This is the rubbing piece of a small drag brake on a hand-swung arm; it should give about 8 N m, smoothly and without grease. Distances are from the arm's pivot axis.

- It bears on a steel spacer of 60 mm diameter that turns with the arm.
- It slides in a radial bore of 20.5 mm that begins 41.5 mm out.
- Behind it, washers and disc springs take 22.3 mm of the bore, and a gland closes it 78 mm out. An M8 screw through the gland bears on the last washer and sets the springs.
- The springs press with 900 N.
- The arm creeps and stops many times an hour; it must not jerk or score the spacer.
- It must be replaceable from outside the bore.
- 120 a year, plus spares.

With a friction of 0.3, 900 N on a 30 mm radius gives 8.1 N m, which is what is asked. Acetal on steel runs dry, starts without much jerk and wears before the spacer does. The true friction has to be measured, and the springs adjusted to it.

The pad is turned from rod to 20.2 mm, 0.3 mm under its bore. Its face is then hollowed on the mill to the spacer's 60 mm diameter. A flat face would touch along a line; the hollow spreads the force over about 320 mm², or 2.8 MPa. It also keeps the pad from turning in its bore.

From the bottom of the hollow to the back it is 24 mm long. It therefore ends 54 mm from the axis and is guided over 12.5 mm of bore. With the spring stack behind it, 1.7 mm remains before the gland. The back is flat for the washer. It lies 24 mm inside the gland's inner end, and a plain back would leave nothing to pull the pad by. Its middle therefore has an M5 thread, 10 mm deep. With the gland out, a magnet draws the steel washers and springs, and a long M5 screw then draws the pad. The drilled hole ends 11.6 mm short of the hollow.

The model, in CadQuery:

```python
"""Brake pad. z = 0 is the bottom of the hollow, 30 mm from the pivot axis; z runs outward, and the pivot axis lies along x."""

from math import sqrt
import cadquery as cq

SHAFT_SPACER_D = 60
BRAKE_PAD_D = 20.5
BRAKE_PAD_L = 24
PULL_THREAD_D, PULL_THREAD_L = 5, 10  # M5 in the back: a screw draws the pad out of its bore
PULL_DRILL_D, PULL_DRILL_L = 4.2, 12.4

d = BRAKE_PAD_D - 0.3
length = BRAKE_PAD_L
spacer_d = SHAFT_SPACER_D

horns = spacer_d / 2 - sqrt(spacer_d**2 - d**2) / 2
spacer = cq.Workplane("YZ").center(0, -spacer_d / 2).circle(spacer_d / 2).extrude(d, both=True)

pad = (
    cq.Workplane("XY", origin=(0, 0, -horns - 0.2))
    .circle(d / 2)
    .extrude(length + horns + 0.2)
    .faces(">Z")
    .chamfer(0.3)
    .cut(spacer)
)
pad = (
    pad.copyWorkplane(cq.Workplane("XY", origin=(0, 0, length)))
    .pushPoints([(0, 0)])
    .hole(PULL_THREAD_D, PULL_THREAD_L)
    .pushPoints([(0, 0)])
    .hole(PULL_DRILL_D, PULL_DRILL_L)
)

result = pad
```
